Design the lower half of the housing of a floor-drying blower. It carries everything else and guides the air from a flat-lying wheel to one side. Datum: wheel axis, and the inside of the floor.

- Wheel: 318 mm across, underside 33 mm up.
- Motor bracket: four 4.8 mm screws at x ±60, y -144 and +182, seats 23 mm up. Its side lips hang 12 mm below the seats.
- Upper shell: meets at 108 mm; outline x -240 to 210, y -185 to 253, including half a carrying handle.
- Outlet grille: opening on the -x side, y -148 to 186, from 7 mm up to the parting. Its flange, 2.5 mm thick, stands inside the wall.
- Control box: x 120 to 200, y -177 to -80; its panel shows through the +x side. An 8 mm motor cable reaches it. Two 4 mm screws hold it from below, at (116.5, -168) and (182, -76.5).
- Capacitor and cable clip: one 4 mm screw each, at (145, -141) with its seat 17 mm up, and at (99, -37) with its seat 8 mm up.
- Stacking: the unit below has an eight-sided window about 253 x 259 mm, with bars 7 mm down.
- Six rubber feet, 20 mm across: four below, two on the -y edge.
- Loads: 250 N on the bracket at set-down, 280 N on the handle.
- Dripping water; mains parts inside. 20,000 a year.

Mains parts and water call for flame-retardant PP, and the many features for one injection moulding. Walls are 3 mm with 1° of draft.

The scroll wall rises from the floor, 1.6 mm thick at the parting and about 3.5 mm at its root, so that it releases. It starts 13 mm from the wheel and opens toward the outlet. Its only hole is a drilled 12 mm one for the cable's grommet.

Each bracket boss is braced both ways and tied to the nearest wall. The cross ribs stop 14 mm below the seats, so the bracket's lips pass 2 mm above them.

Both side openings run out at the parting, so the core forms them without slides. A slide forms the two edge-foot pads.

Nine deep wells bring short screws up to the parting. Six 5 mm drains and eight slots under the motor let water out and cooling air in. A ring 6 mm high under the floor locates the unit in the window below and stays 1 mm off its bars.

CAD program (FreeCAD, mm):

```python
"""Lower shell. The origin is on the wheel's axis at the parting; the inside of the floor is at z = -108."""

import FreeCAD as App
import Part
from FreeCAD import Vector
from math import asin, atan2, copysign, cos, degrees, radians, sin, tan


def polar(r, angle, at=(0, 0)):
    return at[0] + r * cos(radians(angle)), at[1] + r * sin(radians(angle))


WALL, ROOT, DRAFT, RIB_DRAFT, PLAY = 3, 0.8, 1, 0.5, 0.3
SMALL, LARGE = 4, 4.8  # thread-forming screws
PILOT, CLEAR = {SMALL: 3.2, LARGE: 3.9}, {SMALL: 4.5, LARGE: 5.4}
BOSS = {SMALL: 9, LARGE: 10}
LEFT, RIGHT, BOTTOM, TOP, CORNER = -240, 210, -185, 231, 17
BASE_EDGE = 6
SMALL_EDGE = 4
HANDLE_TOP, HANDLE_HALF, HANDLE_FOOT = 253, 87, 127
SLOT_LOW, SLOT_HIGH, SLOT_WIDE, SLOT_NARROW = 200, 230, 74, 53
GRIP_HALF, GRIP_BACK = 78, -16  # the back of the grip
BASE = -111
FLOOR = BASE + WALL
LAP, LIP = 1.4, 3.5  # lapped rim
WELLS = [(-216, 207), (-100, 226), (100, 226), (190, 211), (191, 110), (193, -66), (100, -168), (-110, -167), (-220, -166)]
WELL_D = 11
SCROLL_AT, SCROLL_R, SCROLL_R2, SCROLL_TOP, SCROLL_T = (7, 10), 186, 208, 204, 1.6
TONGUE_ANGLE, TONGUE_R, SPREAD = 235, 15, 8  # the scroll is narrowest here, and the outlet widens from here
OUTLET_LOW, OUTLET_HIGH, SILL = -148, 186, -101
STOPS, STOP_L = (-65, 20, 105), 9  # they back the outlet grille
PAD_D, PAD_H, FOOT_SEAT = 23.5, 6, BOTTOM - PLAY
REAR_FEET = [(x, -90) for x in (-141, 163)]
BASE_FEET = [(-170, -165), (-170, 211), (160, 211), (175, -112)]  # each stands close under a wall
FOOT_CUP = 20.4
SPIGOT_D = 8
SPIGOT = 4.5
FOOT_HOLE = 10
GATE_D = 6
RIB_H = 6
RIBS = [(-218, 184.5, 66), (-218, 176, -66)]  # from x, to x, at y; water runs out between them
DRAINS, DRAIN_D = [(-205, -90), (-205, 0), (-205, 130), (150, 0), (0, -168), (140, -165)], 5
VENTS, VENT_R, VENT_L, VENT_W = 8, 40, 24, 5  # under the motor
NEST_H, NEST_T = 6, 2.2  # the ring that drops into the window of the unit below
CUT_ANGLE = 37
WINDOW_X, WINDOW_Y, WINDOW_CUT = 124, 127, 32
FLANGE = 8
FLANGE_T = 2.5
SEAT = -85
SEAT_X = 60
SEAT_Y = (-144, 182)
GUSSET = 17
BRACKET_LIP = 14
SEAT_SCREWS = [(x, y) for x in (-SEAT_X, SEAT_X) for y in SEAT_Y]
BAND_SCREW = 12
BAND_BOSS = 8
LEAD_CLIP, LEAD_ANGLE = (96, -49), 75  # its loop hangs beside the boss
PORT_ANGLE = -38
PORT_Z = -91
PORT_D = 12
PORT_T = 3
PANEL_X = 200
BEZEL_LOW = -173
BEZEL_HIGH = -84
BOX_EARS = [(116.5, -168), (182, -76.5)]
CAPACITOR_EAR, CAPACITOR_BOSS = (145, -141), 17


def placed(solid, place):
    solid.Placement = place
    return solid


def outline(arcs, z):
    """A closed wire at height z, along arcs (centre, radius, from angle, to angle) and the lines between them."""
    at, r, _, end = arcs[-1]
    edges, pen = [], Vector(*polar(r, end, at), z)
    for at, r, start, end in arcs:
        first, middle, last = [Vector(*polar(r, a, at), z) for a in (start, (start + end) / 2, end)]
        if (first - pen).Length > 1e-6:
            edges.append(Part.LineSegment(pen, first).toShape())
        if r:
            edges.append(Part.Arc(first, middle, last).toShape())
        pen = last
    return Part.Wire(edges)


def rounded(corners, t=0):
    """The arcs of an outline through corners (x, y, radius), counterclockwise, drawn in by t."""
    arcs = []
    for i, (x, y, radius) in enumerate(corners):
        (x0, y0, _), (x1, y1, _) = corners[i - 1], corners[(i + 1) % len(corners)]
        heading = degrees(atan2(y - y0, x - x0))
        turn = (degrees(atan2(y1 - y, x1 - x)) - heading + 180) % 360 - 180
        side = copysign(1, turn)
        inward, stretch = heading + turn / 2 + 90, 1 / cos(radians(turn / 2))
        if radius:
            start = heading - 90 * side
            arcs.append((polar(side * radius * stretch, inward, (x, y)), radius - side * t, start, start + turn))
        else:
            arcs.append((polar(t * stretch, inward, (x, y)), 0, 0, 0))
    return arcs


def drafted(corners, start, end, angle, neutral=None, t=0):
    """A prism that narrows by angle from start to end, and is t inside the corners' outline at neutral (or at start)."""
    way = 1 if end > start else -1
    neutral = start if neutral is None else neutral
    wires = [outline(rounded(corners, t + way * (z - neutral) * tan(radians(angle))), z) for z in (start, end)]
    return Part.makeLoft(wires, True, True)


def oblong(x0, x1, y0, y1, radius=0):
    return [(x0, y0, radius), (x1, y0, radius), (x1, y1, radius), (x0, y1, radius)]


def peg(d, start, end, angle=RIB_DRAFT, at=(0, 0)):
    """A round boss or core pin of diameter d at end, which widens toward start."""
    root = d / 2 + abs(end - start) * tan(radians(angle))
    return Part.makeCone(root, d / 2, abs(end - start), Vector(*at, start), Vector(0, 0, end - start))


def pilot(d, bottom, mouth, at=(0, 0)):
    """The cored hole for a thread-forming screw."""
    return peg(PILOT[d], bottom, mouth, -RIB_DRAFT, at)


def plan(t, start, end):
    """A prism of the shells' outline with the handle, t inside their skin at the parting."""
    outside = [(LEFT, BOTTOM, CORNER), (RIGHT, BOTTOM, CORNER), (RIGHT, TOP, CORNER), (HANDLE_FOOT, TOP, 35),
               (HANDLE_HALF, HANDLE_TOP, 20), (-HANDLE_HALF, HANDLE_TOP, 20), (-HANDLE_FOOT, TOP, 35), (LEFT, TOP, CORNER)]
    slot = [(-SLOT_WIDE, SLOT_LOW, 8), (SLOT_WIDE, SLOT_LOW, 8), (SLOT_NARROW, SLOT_HIGH, 8), (-SLOT_NARROW, SLOT_HIGH, 8)]
    return drafted(outside, start, end, DRAFT, 0, t).cut(drafted(slot, start, end, -DRAFT, 0, -t))


def scroll(mouth, start):
    """The spiral wall from the outlet round the tongue and back to the outlet, thinnest at the parting."""
    (x, y), low, high = SCROLL_AT, OUTLET_LOW - FLANGE / 2, OUTLET_HIGH + FLANGE / 2
    nose = polar(SCROLL_R + TONGUE_R, TONGUE_ANGLE, SCROLL_AT)
    tip = polar(TONGUE_R, 90 + SPREAD, nose)
    knee = tip[0] - (tip[1] - low) / tan(radians(SPREAD))
    bend = (knee - 60 * tan(radians(SPREAD / 2)), low + 60)
    rise = (x + SCROLL_R - SCROLL_R2, y)
    crest_angle = degrees(asin((SCROLL_TOP - y) / SCROLL_R2))
    crest = polar(SCROLL_R2, crest_angle, rise)
    ridge = (4 - SLOT_WIDE, SCROLL_TOP + 8)
    # the directions in which the two straight walls face outward
    out1 = degrees(atan2(ridge[1] - crest[1], ridge[0] - crest[0])) % 360 - 90
    out2 = degrees(atan2(high - ridge[1], mouth - ridge[0])) % 360 - 90

    def spiral(w):
        """The arcs round the wall from the outlet to the crest, w to either side of its middle."""
        return [
            (bend, 60 + w, 270, 270 + SPREAD),
            (nose, TONGUE_R - w, 90 + SPREAD, TONGUE_ANGLE - 180),
            (SCROLL_AT, SCROLL_R + w, TONGUE_ANGLE, 360),
            (rise, SCROLL_R2 + w, 0, crest_angle),
            (rise, SCROLL_R2 - w, crest_angle, 0),
            (SCROLL_AT, SCROLL_R - w, 360, TONGUE_ANGLE),
            (nose, TONGUE_R + w, TONGUE_ANGLE - 180, 90 + SPREAD),
            (bend, 60 - w, 270 + SPREAD, 270),
            ((mouth, low), w, 90, 270),
        ]

    def roof(w):
        """The arcs round the straight walls from the crest back to the outlet."""
        return [
            (polar(-w, out1, crest), 0, 0, 0),
            (crest, 0, 0, 0),
            (crest, w, crest_angle, out1),
            (ridge, w, out1, out2),
            ((mouth, high), w, out2, out2 + 180),
            (polar(-w / cos(radians((out2 - out1) / 2)), (out1 + out2) / 2, ridge), 0, 0, 0),
        ]

    def wall(band):
        wires = [outline(band(SCROLL_T / 2 - z * tan(radians(RIB_DRAFT))), z) for z in (start, 0)]
        return Part.makeLoft(wires, True, True)

    return wall(spiral).fuse(wall(roof)).removeSplitter()


def openings():
    """The outlet and the opening for the control box, both open to the parting."""
    outlet = oblong(LEFT - 9, LEFT + WALL + 2.5, OUTLET_LOW, OUTLET_HIGH)
    panel = oblong(PANEL_X, RIGHT + 9, BEZEL_LOW, BEZEL_HIGH)
    return [drafted(corners, LIP + 1, low, RIB_DRAFT, neutral=low) for corners, low in ((outlet, SILL), (panel, FLOOR))]


def edge_feet(places):
    return [App.Placement(Vector(x, FOOT_SEAT, z), App.Rotation(Vector(1, 0, 0), 90)) for x, z in places]


def foot_pad():
    """A cup with a flat floor for the foot, and a spigot for its washer."""
    pad = peg(PAD_D, -WALL, PAD_H, DRAFT)
    rim = max(pad.Edges, key=lambda e: e.CenterOfMass.z)
    return (
        pad.makeFillet(1, [rim])
        .cut(peg(FOOT_CUP, PAD_H, 0, DRAFT))
        .fuse(peg(SPIGOT_D, 0, SPIGOT, DRAFT))
    )


def foot_hole():
    return pilot(SMALL, SPIGOT - FOOT_HOLE, SPIGOT)


def stops(start, end):
    """Ribs behind the outlet grille's flange, which leans with the wall."""
    x = LEFT + WALL + FLANGE_T + 2 * PLAY - min(end, 0) * tan(radians(DRAFT))
    return [drafted(oblong(x, x + STOP_L, y - 1, y + 1), start, end, DRAFT / 2, neutral=end) for y in STOPS]


def lower_form(t):
    """The lower shell as a solid, t inside its skin; a room stands above the rim."""
    grip = oblong(-GRIP_HALF, GRIP_HALF, SLOT_LOW + 6, HANDLE_TOP + 30, 20)
    hand_room = drafted(grip, GRIP_BACK + t, BASE - 5, -DRAFT, 0, -t)
    back = max(hand_room.Faces, key=lambda f: f.CenterOfMass.z)
    hand_room = hand_room.makeFillet(6 + t, back.Edges)
    whole = plan(t, 2 * t, BASE + t)
    base = min(whole.Faces, key=lambda f: f.CenterOfMass.z)
    whole = whole.makeFillet(BASE_EDGE - t, base.Edges)
    skins = whole.Shells + hand_room.Shells

    def where_they_meet(edge):
        middle = Part.Vertex(edge.valueAt((edge.FirstParameter + edge.LastParameter) / 2))
        return all(middle.distToShape(skin)[0] < 0.01 for skin in skins)

    form = whole.cut(hand_room)
    return (
        form.makeFillet(SMALL_EDGE - t, [e for e in form.Edges if where_they_meet(e)])
        .cut([peg(WELL_D + 1.6 * t, BASE - 1, t - WALL, at=at) for at in WELLS])
        .cut([peg(FOOT_CUP + 1.6 * t, BASE - 1, FLOOR + t, DRAFT, at) for at in BASE_FEET])
    )


def base_feet():
    return [App.Placement(Vector(x, y, FLOOR), App.Rotation(Vector(1, 0, 0), 180)) for x, y in BASE_FEET]


def floor_rib(x0, x1, y0, y1, top):
    return drafted(oblong(x0 - 1.1, x1 + 1.1, y0 - 1.1, y1 + 1.1), FLOOR, top, RIB_DRAFT)


def window_outline():
    """An eight-sided outline with its corners cut at CUT_ANGLE."""
    low = WINDOW_Y - WINDOW_CUT * tan(radians(CUT_ANGLE))
    corners = [(WINDOW_X, low), (WINDOW_X - WINDOW_CUT, WINDOW_Y), (WINDOW_CUT - WINDOW_X, WINDOW_Y), (-WINDOW_X, low)]
    return [(x, y, 18) for x, y in corners] + [(x, -y, 18) for x, y in corners[::-1]]


def vent(angle):
    """A slot that points to the wheel's axis."""
    reach = (VENT_L - VENT_W) / 2
    arcs = [
        (polar(VENT_R + reach, angle), VENT_W / 2, angle - 90, angle + 90),
        (polar(VENT_R - reach, angle), VENT_W / 2, angle + 90, angle + 270),
    ]
    return Part.Face(outline(arcs, BASE)).extrude(Vector(0, 0, WALL))


def lower_moulding():
    small_bosses = [(CAPACITOR_EAR, CAPACITOR_BOSS), (polar(BAND_SCREW, LEAD_ANGLE, LEAD_CLIP), BAND_BOSS)]
    parts = [scroll(LEFT + WALL + FLANGE_T + 4.2, FLOOR - 1), *stops(FLOOR, SILL - 0.5)]
    parts += [floor_rib(x0, x1, y, y, FLOOR + RIB_H) for x0, x1, y in RIBS]
    parts += [peg(BOSS[SMALL], FLOOR, FLOOR + high, at=at) for at, high in small_bosses]
    for x, y in SEAT_SCREWS:  # each boss is braced both ways, and tied to the wall
        wall = SCROLL_TOP - 1 if y > 0 else SCROLL_AT[1] - (SCROLL_R**2 - (x - SCROLL_AT[0]) ** 2) ** 0.5 + 1
        parts += [peg(BOSS[LARGE], FLOOR, SEAT, at=(x, y)), floor_rib(x - GUSSET, x + GUSSET, y, y, SEAT - BRACKET_LIP),
                  floor_rib(x, x, min(wall, y - GUSSET), max(wall, y + GUSSET), SEAT - 1)]
    inside = Part.makeBox(600, 600, WALL, Vector(-300, -300, BASE)).fuse(parts).removeSplitter()
    roots = [e for e in inside.Edges if abs(e.CenterOfMass.z - FLOOR) < 0.05 and e.Length < 500]
    inside = (
        inside.makeFillet(ROOT, roots)
        .fuse([placed(peg(BOSS[SMALL], -1, SPIGOT - FOOT_HOLE - 2), place) for place in base_feet()])
        .common(lower_form(WALL / 2))
    )

    window = window_outline()
    nest = drafted(window, BASE, BASE - NEST_H, 2 * DRAFT).cut(
        drafted(window, BASE, BASE - NEST_H, -2 * DRAFT, t=NEST_T)
    )
    shell = (
        lower_form(0)
        .fuse(plan(LAP + PLAY, 0, LIP))  # lip
        .fuse(nest)
        .fuse([placed(foot_pad(), place) for place in edge_feet(REAR_FEET)])
        .fuse([placed(peg(SPIGOT_D, 0, SPIGOT, DRAFT), place) for place in base_feet()])
        .fuse(peg(GATE_D, BASE, BASE - NEST_H, 2 * DRAFT))  # the stub that the hot sprue bush leaves
        .cut(lower_form(WALL))
        .cut(openings())
        .removeSplitter()
        .fuse(inside)
        .removeSplitter()
    )

    holes = [Part.makeCylinder(CLEAR[SMALL] / 2, WALL, Vector(*at, BASE)) for at in BOX_EARS]
    holes += [Part.makeCylinder(DRAIN_D / 2, WALL, Vector(*at, BASE)) for at in DRAINS]
    holes += [vent(i * 360 / VENTS) for i in range(VENTS)]
    return (
        shell.cut([pilot(LARGE, FLOOR, SEAT, at) for at in SEAT_SCREWS])
        .cut([pilot(SMALL, FLOOR - 1.2, FLOOR + high, at) for at, high in small_bosses])
        .cut([placed(foot_hole(), place) for place in edge_feet(REAR_FEET) + base_feet()])
        .cut([Part.makeCylinder(CLEAR[LARGE] / 2, WALL, Vector(*at, -WALL)) for at in WELLS])
        .cut(holes)
    )


# through the scroll's wall, square to it
port = Part.makeCylinder(
    PORT_D / 2,
    PORT_T + 2,
    Vector(*polar(SCROLL_R - PORT_T / 2 - 1, PORT_ANGLE, SCROLL_AT), PORT_Z),
    Vector(*polar(1, PORT_ANGLE), 0),
)

result = lower_moulding().cut(port)
Part.show(result)
```
